Foot for a bench-top device that turns flasks over between two upright columns. Datum: the middle of the foot, y from front to back.
- Columns: each 80 mm wide in x and 40 mm deep, hollow in the middle, centred at y = ±117. Each has two M5 threads in its lower end at x = ±20.
- Bench: a 20 mm worktop on 1.2 mm sheet. M5 screws come up from below at (0, ±107) and may end inside the columns.
- A cable gland, M12 x 1.5, also comes from below at (0, -125), and leads a wire into the front column.
- The drive reacts with up to 5 Nm about the y axis.
- It must lie flat, wipe clean and show no screws on top.
- 20 a year.

With every fastener coming from below, a single flat plate is enough. I laser-cut it from 5 mm aluminium, countersink and tap it in a jig, and powder coat it with the threads masked.

Five millimetres follows from the screws. An M5 countersunk head needs 3.2 mm to lie under the surface, and the bench screws get one diameter of thread. The gland gets three turns, enough to seal and hold a wire.

In y the plate is 274 mm, flush with the columns' outer faces. In x the two bench screws sit on the centre line, so the plate's width has to resist the drive. At 178 mm its edge is 89 mm from the screws, and 5 Nm pulls on them with only 5 / 0.089 = 56 N.

Bench screws and gland all open into the columns' hollows, so the top stays smooth.

The part in FreeCAD (millimetres):

```python
"""Inverter plate."""

import FreeCAD as App
import Part
from FreeCAD import Vector

COLUMN = (80, 40)
COLUMN_GAP = 194
SLOT_X = 20
STAND = (178, 274, 5)
COLUMN_Y = (COLUMN_GAP + COLUMN[1]) / 2
DROP_Y = -125
DROP_GLAND = (12, 30)
ANCHOR_Y = 107
PITCH = {2: 0.4, 2.5: 0.45, 3: 0.5, 4: 0.7, 5: 0.8, 6: 1, 8: 1.25, 10: 1.5}
CLEAR = {2: 2.4, 2.5: 2.9, 3: 3.4, 4: 4.5, 5: 5.5, 6: 6.6, 8: 9, 10: 11}
SUNK_HEAD = {2.5: 5.6, 3: 6.72, 4: 8.96, 5: 11.2, 6: 13.44, 8: 17.92}  # ISO 10642


def tapped(at, m, depth, fine=0):
    """depth is the thread's; the tap runs on past a through hole."""
    pitch = fine or PITCH[m]
    return Part.makeCylinder(m / 2, depth + 2 * pitch, Vector(*at))


def clear(at, m, depth, sunk):
    """A through hole for an M m screw; sunk: how far a countersunk head lies below the face."""
    r = CLEAR[m] / 2
    sink = SUNK_HEAD[m] + 2 * sunk
    neck = sink / 2 - r
    head = Part.makeCone(sink / 2 + 1, r, neck + 1, Vector(*at) - Vector(0, 0, 1))
    shank = Part.makeCylinder(r, depth + 0.5 - neck, Vector(*at) + Vector(0, 0, neck))
    return head.fuse(shank)


def corners_of(x, y):
    return [(a * x, b * y) for a in (-1, 1) for b in (-1, 1)]


STAND_SCREWS = corners_of(SLOT_X, COLUMN_Y)

plate = Part.makeBox(*STAND, Vector(-STAND[0] / 2, -STAND[1] / 2, 0))
plate = plate.makeFillet(1, [e for e in plate.Edges if e.BoundBox.ZLength > STAND[2] / 2])

bores = [clear((x, y, 0), 5, STAND[2], 0.1) for x, y in STAND_SCREWS]
bores += [tapped((0, side * ANCHOR_Y, 0), 5, STAND[2]) for side in (-1, 1)]
bores.append(tapped((0, DROP_Y, 0), DROP_GLAND[0], STAND[2], fine=1.5))

result = plate.cut(bores).removeSplitter()
Part.show(result)
```
